Lower half of the insulating body of a small polar rover, 10 a year. With the battery's own foam jacket and 5 W heater it keeps the cells over 0 °C at −40 °C, and it supports the inner frame.

From the leg axis, midway between the sides (x along, z up):

- Upper half: same 252 × 280 outline, parting at z = 0. Its rebate is 5.3 deep and reaches 4.3 outward from the room.
- Inner frame: 198 × 188, corners R9, underside at z = −52. It bears at (±90, ±85), up to 58 N each. A 9 mm sleeve passes up to each point from the belly at z = −87.
- Leg bearings: tubes of 31 mm with 1.5 mm foam tape leave through both sides on the axis.
- Solar panel leads enter through the middle of each end, just below the parting.
- A switch housing, 40.4 × 68.4 with round ends, long side across the rover, enters the belly at (62, −48).

Warmth and low mass call for rigid polyurethane foam, and a router cuts it from a block without a mould. Walls and floor are 8 mm. Over the body's 0.26 m² such foam loses about 1 W a degree, so the heater's 5 W lift the room by only 5 °C. The battery therefore needs its jacket, and all else inside must stand −40 °C.

The frame is 198 mm long but the room inside is 236, so it would miss the end walls. Four pads, 24 wide, stand in from those walls to carry its corners. A 3 mm deep seat with 0.2 play keeps it from sliding. At 58 N on the 185 mm² under a foot, the foam sees 0.3 MPa. Light insulating foam of 30 to 40 kg/m³ crushes at about 0.2 MPa, so the block must be a denser grade, about 80 kg/m³, with a compressive strength of at least 0.6 MPa.

A lip 4 wide and 5 high enters the upper half's rebate with 0.3 play, so the joint has no straight path for wind. The saddles for the leg tubes are 33 mm across, which squeezes the tape by a third. An 8 mm notch in each end passes the panel leads. The sleeve and switch holes have 0.2 play all round.

CAD program (CadQuery, mm):

```python
"""Lower shell."""

import cadquery as cq

HALF_LENGTH = 126
HALF_WIDTH = 140
BELLY = 87
BELLY_R = 4
FOAM_WALL = 8
ROOM_R = 10  # corners of the room inside
PAD_LAP = 18  # each corner of the frame is screwed down on a pad that stands out from an end wall
PAD_W = 24
SEAT_DEEP = 3
LIP_W = 4  # rebate between the halves
LIP_H = 5
WAY_W = 8  # cable ways through the foam
LEAD_NOTCH = 8  # for the end panels' leads
CUP = (38, 28, 19.5)  # in the belly, for a gloved finger: width, from the master switch to the service socket, and depth
CUP_AT = (62, -48)
CUP_WALL = 1.2
SLEEVE = (9, 6.2, 20)  # holds the lower shell up to the frame: stem, bore and flange
PRINT_PLAY = 0.2
CASE_FOOT = 38
SNOUT_D = 31
SADDLE = SNOUT_D + 2  # in the shells, which squeeze the tape by a third
FRAME = (198, 188, 2)
FRAME_R = 9
FRAME_FEET = [(sx * (FRAME[0] / 2 - FRAME_R), sy * (FRAME[1] / 2 - FRAME_R)) for sx in (-1, 1) for sy in (-1, 1)]
SPINE_H = 14
FRAME_Z = -CASE_FOOT - SPINE_H


def rounded_block(length, width, radius, z, height):
    """A block with rounded upright edges, standing on z."""
    return (
        cq.Workplane("XY", origin=(0, 0, z))
        .rect(length, width)
        .extrude(height)
        .edges("|Z")
        .fillet(radius)
    )


def shell_room(z, height, grow=0.0):
    return rounded_block(
        2 * (HALF_LENGTH - FOAM_WALL + grow), 2 * (HALF_WIDTH - FOAM_WALL + grow), ROOM_R + grow, z, height
    )


def lower_room():
    """The room below the frame: all but the pads."""
    floor = cq.Workplane("XY", origin=(0, 0, FOAM_WALL - BELLY))
    pads = (
        floor.rarray(FRAME[0] - 2 * PAD_LAP + BELLY, FRAME[1] - 2 * PAD_LAP + PAD_W, 2, 2)
        .rect(BELLY, PAD_W)
        .extrude(BELLY)
    )
    return (
        floor.rect(2 * (HALF_LENGTH - FOAM_WALL), 2 * (HALF_WIDTH - FOAM_WALL))
        .extrude(BELLY)
        .cut(pads)
        .edges("|Z")
        .fillet(ROOM_R)
    )


def belly_holes():
    """For the switch cup and the four sleeves."""
    cup_w = CUP[0] + 2 * (CUP_WALL + PRINT_PLAY)
    top = cq.Workplane("XY", origin=(0, 0, FRAME_Z))
    cup = top.pushPoints([CUP_AT]).slot2D(CUP[1] + cup_w, cup_w, 90).extrude(-BELLY)
    sleeves = top.pushPoints(FRAME_FEET).circle(SLEEVE[0] / 2 + PRINT_PLAY).extrude(-BELLY)
    return cup.union(sleeves)


# seat of the frame
seat = rounded_block(FRAME[0] + 2 * PRINT_PLAY, FRAME[1] + 2 * PRINT_PLAY, FRAME_R, FRAME_Z, SEAT_DEEP)

# saddles for the snouts
saddles = (
    cq.Workplane("XZ")
    .moveTo(-SADDLE / 2, 2 * LIP_H)
    .lineTo(-SADDLE / 2, 0)
    .threePointArc((0, -SADDLE / 2), (SADDLE / 2, 0))
    .lineTo(SADDLE / 2, 2 * LIP_H)
    .close()
    .extrude(HALF_WIDTH, both=True)
)

shell = (
    cq.Workplane("XY", origin=(0, 0, -BELLY))
    .rect(2 * HALF_LENGTH, 2 * HALF_WIDTH)
    .extrude(BELLY)
    .faces("<Z")
    .edges("|Y")
    .fillet(BELLY_R)
    .union(shell_room(0, LIP_H, LIP_W))
    .cut(shell_room(FRAME_Z + SEAT_DEEP, BELLY))
    .cut(lower_room())
    .cut(seat)
    .cut(saddles)
    .cut(cq.Workplane("XY").box(2 * HALF_LENGTH, WAY_W, 2 * LEAD_NOTCH))
    .cut(belly_holes())
)

result = shell
```
